Along the top of a survey submarine, the valley between two jacketed pressure tubes must be filled with something that adds lift at 16 MPa and supports a lift beam; this part fills one side of it over half the length, and four are needed a year. Measured from the hull's axis, x sideways and z up, the jacket is a hexagon 294 mm across flats centred at x 147, z 254.6, the skin's inside has a radius of 444 mm, a 16 mm tie rod runs at x 0, z 392, and the beam, 160 mm wide, lies on a 1 mm sheet with its underside at z 425. Under the beam at x 45 hang bars 40 mm wide and 20 mm deep, with screw ends 2 mm lower, which slide 3 mm lengthwise; the part runs from 10 mm to 1,522 mm from mid-length, and the router takes 1.6 m. From 1,505 mm on, the tube's end seat stands in the jacket's place, a hexagon 293 mm across flats with corners of 40 mm radius.

The part must float and not crush, so it is syntactic foam, routed from a block. At 1,512 mm long it fits the router in one piece.

The section is the same from end to end. Turned end for end, one block therefore serves either side of the valley, and all four are alike.

The underside follows the jacket's 30° flat, less a glue line. I stop the section 130 mm from the middle, where about 10 mm of foam is left; further out it would run to a feather edge against the skin.

A flat bed at z 424 takes the beam and its sheet, with 1 mm to spare at the side. Below it a groove 42 mm wide, with its floor at z 401, clears the bars by 4 mm and their screw ends by 2 mm. A half-round channel of 10.5 mm radius clears the tie rod, and 15 mm of foam stands between channel and groove.

The model, in CadQuery:

```python
"""Top filler. x and y count from the hull's axis, with y up; z runs lengthwise from the block's own middle."""

import math
import cadquery as cq

HULL_R = 450
SKIN, SEAM = 6, 1
BED = 0.15  # filled epoxy under the foam, which is pressed onto it; it grows to 1 mm where a tube runs out
TUBE_L = 3000
TUBE_PITCH = 294
SEAT_ROUND = 40
BEDDING_T = 5
SEAT_T = 19
SEAT_FACE = TUBE_L / 2 + BEDDING_T + SEAT_T  # from the middle of the centre section
FILLER_W, FILLER_FOOT, FILLER_L = 130, 352, SEAT_FACE - 2
TIE_R = 392
TIE_HOLE = 17
NUT_BAR_ROOM = (42, 24)
BEAM_W, BEAM_T = 160, 25  # depth of the beam
SLIP_T = 1
BEAM_KEY = (200, 20, 20)
TOP_FILLER_L = FILLER_L - BEAM_KEY[1] / 2
BAND_SCREW_X = 45


def sind(angle):
    return math.sin(math.radians(angle))


def cosd(angle):
    return math.cos(math.radians(angle))


def polar(radius, angle):
    return radius * cosd(angle), radius * sind(angle)


def end_plane():
    return cq.Workplane("XY", origin=(0, 0, -TOP_FILLER_L / 2))


def hexagon(across_flats, corner):
    return (
        end_plane()
        .polygon(6, across_flats / cosd(30))
        .extrude(TOP_FILLER_L)
        .edges("|Z")
        .fillet(corner)
        .rotate((0, 0, 0), (0, 0, 1), 30)
    )


def filler_block():
    """One side of a valley; the other is the same block turned end for end."""
    hull = end_plane().circle(HULL_R - SKIN - BED).extrude(TOP_FILLER_L)
    tube = hexagon(TUBE_PITCH + BED, SEAT_ROUND).translate((*polar(TUBE_PITCH, 60), 0))
    tie = end_plane().moveTo(0, TIE_R).circle(TIE_HOLE / 2 + 2).extrude(TOP_FILLER_L)
    beam = (
        end_plane()
        .moveTo(0, HULL_R)
        .rect(BEAM_W + 2 * SEAM, 2 * (BEAM_T + SLIP_T))
        .extrude(TOP_FILLER_L)
    )
    nut_bar = (
        end_plane()
        .moveTo(BAND_SCREW_X, HULL_R - BEAM_T - NUT_BAR_ROOM[1] / 2)
        .rect(*NUT_BAR_ROOM)
        .extrude(TOP_FILLER_L)
    )
    return (
        end_plane()
        .moveTo(BED / 2, FILLER_FOOT)
        .rect(FILLER_W, HULL_R, centered=False)
        .extrude(TOP_FILLER_L)
        .intersect(hull)
        .cut(tube)
        .cut(tie)
        .cut(beam)
        .cut(nut_bar)
    )


result = filler_block()
```
